Four hollow silicone balls float a camera deck above a racing quadcopter's body, and in a crash the deck must not tear away. Design the tether that goes through each ball. From the ball's top face downward, its lips end at 0 and 13.3 mm and are 9.8 mm across; between them the ball passes a 6.5 mm hole in each of two 1.5 mm plates. Its bore is 3.6 mm, and the solid upper neck is 4.2 mm long. The upper plate must stay free to shake sideways and to rise about 1 mm before the tether acts. The tether then holds 50 N. It goes in from above after the ball is seated, and comes out again for repair. 8,000 a year.

The tether is a headed pin, moulded in glass-filled nylon with a groove for a standard 3.2 mm E-clip. A moulded barb would save the clip, but would be hard to take out again.

The head is 9.2 mm across, so it cannot follow the ball's neck through the 6.5 mm hole. For the first 3.5 mm the shank is 3.76 mm, tight in the 3.6 mm bore, so the pin stays put. Below that it is 3.2 mm, which leaves 0.2 mm all round for the deck to shake.

The clip lies 1 mm under the ball's lower lip, for the rise. It is 7 mm across, only 0.25 mm a side over the plate's hole, so that hold is to be tested.

The 4.2 mm tip stretches the silicone on its way in. A collar as wide above the groove would meet the lower lip after only 0.15 mm of rise, not 1 mm. So the collar widens only from 3.2 to 3.4 mm, to pass the 3.6 mm bore, and its taper can't catch on the lip when the deck has shaken to one side. It needs no more, since the ball pushes the clip down, onto the 4.2 mm land below the groove. At the groove 50 N makes 50 / 8 mm² = 6 MPa. The mould parts along the pin's axis, which frees the groove.

The part in build123d (millimetres):

```python
"""Damper pin. It hangs from z = 0, through both decks."""

from build123d import *

PLATE_T, ARM_T = 1.5, 4  # stock thicknesses of carbon-fibre laminate
ARM_POST_H = 16
DAMPER_H = 7.5
BELLY_Z = 19.5
FLOOR_Z = BELLY_Z + PLATE_T
ARM_Z = FLOOR_Z + ARM_POST_H
DECK_Z = ARM_Z + ARM_T
DECK_TOP = DECK_Z + PLATE_T
CAMERA_DECK_Z = DECK_TOP + DAMPER_H
CAMERA_DECK_TOP = CAMERA_DECK_Z + PLATE_T
DAMPER_BORE = 3.6
DAMPER_LIP = (9.8, 1.4)
PIN_HEAD, PIN_NECK, PIN_STEM, PIN_TIP, PIN_L = (9.2, 1.5), 3.5, 3.2, 4.2, 16.8  # tight in the damper's upper neck, free in its lower one
PIN_TRAVEL = 1
CLIP_GROOVE = 3.2
PIN_COLLAR = 3.4  # over the groove; it passes the damper's bore as the deck rises
CLIP_T = 0.6


def outline(corners):
    """A face through corners (x, y) or (x, y, radius)."""
    with BuildSketch() as sketch:
        Polygon(*[c[:2] for c in corners], align=None)
        for x, y, radius in (c for c in corners if len(c) == 3):
            fillet(sketch.vertices().sort_by_distance((x, y))[0], radius)
    face = sketch.face()
    return face if face.normal_at().Z > 0 else -face


def lathed(corners):
    """The half section (radius, height) of a round piece."""
    return Plane.XZ * outline(corners)


PIN_Z = CAMERA_DECK_TOP + DAMPER_LIP[1]
CLIP_Z = DECK_Z - DAMPER_LIP[1] - PIN_TRAVEL - CLIP_T

(head_d, head_h), neck, stem, tip, groove = PIN_HEAD, DAMPER_BORE / 2 + 0.08, PIN_STEM / 2, PIN_TIP / 2, CLIP_GROOVE / 2
low, high = CLIP_Z - PIN_Z, CLIP_Z - PIN_Z + CLIP_T + 0.05
shank = [(neck, 0), (neck, -PIN_NECK), (stem, -PIN_NECK - 0.5), (stem, high + 0.8), (PIN_COLLAR / 2, high), (groove, high), (groove, low), (tip, low), (tip, low - 1)]
with BuildPart() as pin:
    revolve(lathed([(0, head_h), (head_d / 2, head_h - 0.1, 0.6), (head_d / 2, 0.05), *shank, (stem - 0.2, -PIN_L), (0, -PIN_L)]), Axis.Z)

result = pin.part
```
